Please design the front of a bench instrument's cabinet. x is from the middle, heights from the bench, in mm. It fits between cover sides 387 apart, from the base at 13.5 to the deck's underside at 271.5. The sides' front edges are upright to 176, then lean back at 60 degrees from horizontal. M4 screws enter 11 behind the face: through the base at x -150, 0 and 150, and through each side at height 100 and at 55 up the slope.

On the slope (x, distance up from 176): LCD 62.4 x 34.4 at (-125, 73); LED display 45.4 x 14.4 at (-14.5, 60.5); meter cut-out 68 x 33 at (104.5, 51); key row 83.4 x 6.5 at (115.5, 11.5); M7 knobs at (94, 88), (156, 54), (156, 32.5), each with a 2.4 mm lug 7.8 to the right of its middle; M12 button at (156, 88); 4 x 4 keys, pitch 14.5 x 9.5, about (-125, 21.5); 3 x 2 keys, pitch 13.5 x 11.5, about (14, 37.5). An overlay of 0.3 mm film, 380 x 107, is glued on the slope, with embossed keys over the plungers. M3 standoffs, about the same centres: LCD 74 x 48, LED display 56 apart, key row 98 apart, 4 x 4 keys 65 x 20, 3 x 2 keys 47 apart.

On the upright: 30 mm pump spigot at (-127, 62), cell holder 28 x 64 at (86, 93) with a 4 mm drain groove from its lower edge at x 94, 8 mm wheel rim at (115, 93). M4 fixings: pump at (-29.5, -13), (29.5, -13), (-16, 22), (16, 22) and (0, -24) from its spigot's middle; cell holder 38.5 above and below its middle; studs for the optics at (36.5, 69) and (36.5, 117), and for earth at (-20, 100). The pump weighs 1.6 kg. Expect spilt buffer. 200 a year.

Buffer runs down this face, so upright and slope are one sheet with a crease at 176 and no seam between them. It is 1.5 mm steel, laser cut, folded and powder coated. Laser cutting makes all these openings without a tool, which suits 200 a year.

Flanges 18 mm deep run along the top, the bottom and both sides. They stiffen the sheet under the pump's 16 N and give room for pressed-in M4 nuts toward cover and base. The side flanges stop 8 mm below the crease and start again 12 mm above it, so the crease can be folded last. Where they are cut away the face is only 381 mm wide, which leaves 3 mm gaps to the cover's sides: 20 mm long at the crease, 14 mm at the top and 22.5 mm at the bottom. Buffer would run into the cabinet there, so these six gaps are filled with silicone once the cover is on. It is a neutral-cure one, as the acetic kind attacks steel. To take the cover off, these beads must be cut, and they are renewed when it is back.

Openings follow the parts with small gaps: 63 x 35 for the LCD, 30.3 for the pump's spigot, 29 x 65 for the cell holder, and a 10 x 42 slot for the wheel's rim. The keys need only 7 mm holes for their plungers. The sheet's outer rims are broken by 0.3 mm, as powder draws thin on a sharp edge. Buffer and fingers reach the wheel's slot as well, so its outside edge is broken by 0.3 mm too.

CAD program (FreeCAD, mm):

```python
"""Front. Upright front and sloping panel in one."""

import FreeCAD as App
import Part
from FreeCAD import Vector
from math import radians, sin, tan

CLEAR = {2.5: 2.9, 3: 3.4, 4: 4.5, 5: 5.5, 6: 6.6, 8: 8.5, 10: 10.5}
CLINCH_HOLE = {3: 4.2, 4: 5.4}
STANDOFF_D = 4.2
WIDTH = 390
FLOOR, CREASE, DECK = 12, 176, 273
SLOPE = 60
SHEET, BEND = 1.5, 1.5
EDGE_BREAK = 0.3  # the cut rims of cover, front and rear are brushed before the powder
LIP = 18  # folded flanges
INNER = WIDTH / 2 - SHEET
FACE_HALF = INNER - SHEET - BEND
BASE_TOP, CEILING = FLOOR + SHEET, DECK - SHEET
PANEL_TOP_Y = (CEILING - CREASE) / tan(radians(SLOPE))
SEAM = 11  # screws from the fold
BASE_SCREWS = [(x, SEAM) for x in (-150, 0, 150)]
FRONT_SEAM_Z = 100
PANEL_SEAM = 55
KEY_HOLE = 7
KEYPAD_AT, KEYPAD_PITCH = (-125, 21.5), (14.5, 9.5)
PUMP_KEYS_AT, PUMP_KEYS_PITCH = (14, 37.5), (13.5, 11.5)
KEYPAD_HOLES = (65, 20)
PUMP_KEY_HOLES = 47
LCD_AT, LCD_WINDOW, LCD_HOLES = (-125, 73), (63, 35), (74, 48)
LED_AT, LED_WINDOW, LED_HOLES = (-14.5, 60.5), (46, 15), 56
METER_AT = (104.5, 51)
METER_CUT = (68, 33)
RANGE_AT = (115.5, 11.5)
RANGE_SLOT = (85, 7.5)
RANGE_HOLES = 98
KNOBS = [(94, 88), (156, 54), (156, 32.5)]  # stirrer speed, absorbance zero, transmission
POT_HOLE = 7.5
POT_LUG = 7.8
BUTTON_AT, BUTTON_HOLE = (156, 88), 12.2
PUMP_X, PUMP_Z = -127, 62
THUMB_SCREWS = [(-29.5, -13), (29.5, -13)]
ADAPTER_SCREWS = [(-16, 22), (16, 22), (0, -24)]
ADAPTER_PILOT = 30
CELL_X, CELL_Z = 86, 93
PLATE_SCREW = 38.5
CARRIER = (28, 64)
WEEP_AT = (8, -34.5)
WEEP_W = 4
WHEEL_X = 115
WHEEL_SLOT = (10, 42)
OPTIC_STUDS = [(36.5, CELL_Z - 24), (36.5, CELL_Z + 24)]
FRONT_EARTH_AT = (-20, 100)


def grid(centre, pitch, count=(2, 2)):
    return [(centre[0] + (i - (count[0] - 1) / 2) * pitch[0], centre[1] + (j - (count[1] - 1) / 2) * pitch[1]) for j in range(count[1]) for i in range(count[0])]


def pair(centre, spacing):
    return grid(centre, (spacing, 0), (2, 1))


KEYPAD_KEYS, PUMP_KEYS = grid(KEYPAD_AT, KEYPAD_PITCH, (4, 4)), grid(PUMP_KEYS_AT, PUMP_KEYS_PITCH, (3, 2))
KEY_POSTS = grid(KEYPAD_AT, KEYPAD_HOLES) + pair(PUMP_KEYS_AT, PUMP_KEY_HOLES)
DISPLAY_POSTS = grid(LCD_AT, LCD_HOLES) + pair(LED_AT, LED_HOLES) + pair(RANGE_AT, RANGE_HOLES)
X, Z = Vector(1, 0, 0), Vector(0, 0, 1)
UPRIGHT = App.Rotation(X, 90)
FRONT = App.Placement(Vector(0, 0, 0), UPRIGHT)
PANEL = App.Placement(Vector(0, 0, CREASE), App.Rotation(X, SLOPE))
PUMP = App.Placement(Vector(PUMP_X, 0, PUMP_Z), UPRIGHT)
CELL = App.Placement(Vector(CELL_X, 0, CELL_Z), UPRIGHT)
BASE = App.Placement(Vector(0, 0, BASE_TOP + SHEET), App.Rotation())
SEAM_ON_PANEL = PANEL.multVec(Vector(0, PANEL_SEAM, -SEAM))
FRONT_SEAMS = [(SEAM, FRONT_SEAM_Z), (SEAM_ON_PANEL.y, SEAM_ON_PANEL.z)]


def outline(corners):
    """A face in XY through corners (x, y). A third number rounds that corner."""
    points, turns = [Vector(c[0], c[1], 0) for c in corners], []
    for k, corner in enumerate(corners):
        p, radius = points[k], corner[2] if len(corner) > 2 else 0
        if radius == 0:
            turns.append([p])
            continue
        back = (points[k - 1] - p).normalize()
        on = (points[(k + 1) % len(points)] - p).normalize()
        half = back.getAngle(on) / 2
        leg = radius / tan(half)
        middle = p + (back + on).normalize() * (radius / sin(half) - radius)
        turns.append([p + back * leg, middle, p + on * leg])
    edges = []
    for turn, following in zip(turns, turns[1:] + turns[:1]):
        if len(turn) == 3:
            edges.append(Part.Arc(*turn).toShape())
        edges.append(Part.LineSegment(turn[-1], following[0]).toShape())
    return Part.Face(Part.Wire(edges))


def drill(places, d, plane):
    """Holes through the sheet whose outer face is on the plane."""
    return [Part.makeCylinder(d / 2, 3 * SHEET, Vector(x, y, -2 * SHEET)).transformed(plane.toMatrix()) for x, y in places]


def window(place, size, plane, radius=0.8):
    """A rounded rectangle through the sheet whose outer face is on the plane."""
    (x, y), w, h = place, size[0] / 2, size[1] / 2
    face = outline([(x - w, y - h, radius), (x + w, y - h, radius), (x + w, y + h, radius), (x - w, y + h, radius)])
    face.translate(Vector(0, 0, -2 * SHEET))
    return face.extrude(Vector(0, 0, 3 * SHEET)).transformed(plane.toMatrix())


def folded(points):
    """The section of a folded strip that has one face along the points and its metal to the left of them."""
    p = [Vector(x, y, 0) for x, y in points]
    left = [Z.cross(b - a).normalize() for a, b in zip(p, p[1:])]
    near, far = [], []
    for k, q in enumerate(p):
        a, b = left[max(k - 1, 0)], left[min(k, len(left) - 1)]
        other = q + (a + b) * (SHEET / (1 + a.dot(b)))
        radii = (0, 0) if k in (0, len(left)) else (BEND + SHEET, BEND) if a.cross(b).z > 0 else (BEND, BEND + SHEET)
        near.append((q.x, q.y, radii[0]))
        far.append((other.x, other.y, radii[1]))
    return outline(near + far[::-1])


def brushed(section, length, plane):
    """Extrudes a folded sheet, and breaks both edges of its cut rim."""
    sheet = section.extrude(Vector(0, 0, length))
    rim = []
    for face in sheet.Faces:
        long_edges = [e for e in face.Edges if abs(e.Length - SHEET) > 1e-4]
        if len(long_edges) < len(face.Edges):  # only the cut faces have edges as short as the sheet is thick
            rim += long_edges
    return sheet.makeChamfer(EDGE_BREAK, rim).transformed(plane.toMatrix())


def side_flanges(face, start, end):
    """A flange folded back from each side edge of a face of the cabinet."""
    plane = face * App.Placement(Vector(0, start, 0), App.Rotation(X, -90))
    return brushed(folded([(-INNER, LIP), (-INNER, 0), (INNER, 0), (INNER, LIP)]), end - start, plane)


def side_holes(places, d):
    return [Part.makeCylinder(d / 2, WIDTH, Vector(-WIDTH / 2, y, z), X) for y, z in places]


section = [(PANEL_TOP_Y + LIP, CEILING), (PANEL_TOP_Y, CEILING), (0, CREASE), (0, BASE_TOP), (LIP, BASE_TOP)]
across = App.Placement(Vector(-FACE_HALF, 0, 0), App.Rotation(Vector(1, 1, 1), 120))  # section's x along Y, its y along Z
part = brushed(folded(section), 2 * FACE_HALF, across)
part = part.fuse(side_flanges(FRONT, FLOOR + LIP + 6, CREASE - 8))
part = part.fuse(side_flanges(PANEL, 12, 96))  # silicone fills the gaps beyond the flanges' ends once the cover is on
part = part.removeSplitter()

openings = side_holes(FRONT_SEAMS, CLINCH_HOLE[4])
openings += drill(BASE_SCREWS, CLINCH_HOLE[4], BASE)
openings += [
    window(LCD_AT, LCD_WINDOW, PANEL),
    window(LED_AT, LED_WINDOW, PANEL),
    window(METER_AT, METER_CUT, PANEL),
    window(RANGE_AT, RANGE_SLOT, PANEL),
]
openings += drill(KNOBS, POT_HOLE, PANEL)
openings += drill([BUTTON_AT], BUTTON_HOLE, PANEL)
openings += drill(KEYPAD_KEYS + PUMP_KEYS, KEY_HOLE, PANEL)
openings += drill(KEY_POSTS + DISPLAY_POSTS, STANDOFF_D, PANEL)
openings += drill([(x + POT_LUG, y) for x, y in KNOBS], 3, PANEL)
openings += drill([(0, 0)], ADAPTER_PILOT + 0.3, PUMP)
openings += drill(THUMB_SCREWS + ADAPTER_SCREWS, CLEAR[4], PUMP)
openings.append(window((0, 0), (CARRIER[0] + 1, CARRIER[1] + 1), CELL, radius=3))
openings += drill([(WEEP_AT[0], -CARRIER[1] / 2 - 1)], WEEP_W + 1, CELL)
openings += drill([(0, -PLATE_SCREW), (0, PLATE_SCREW)], CLEAR[4], CELL)
openings.append(window((WHEEL_X, CELL_Z), WHEEL_SLOT, FRONT))
part = part.cut(openings)

outside = [e for e in part.Edges if abs(e.CenterOfMass.y) < 0.01]
slot = [e for e in outside if abs(e.CenterOfMass.x - WHEEL_X) < WHEEL_SLOT[0]]
part = part.makeChamfer(EDGE_BREAK, slot)  # buffer and fingers reach the wheel's slot
part = part.cut(drill(OPTIC_STUDS + [FRONT_EARTH_AT], 4, FRONT))  # clinch studs

result = part
Part.show(result)
```
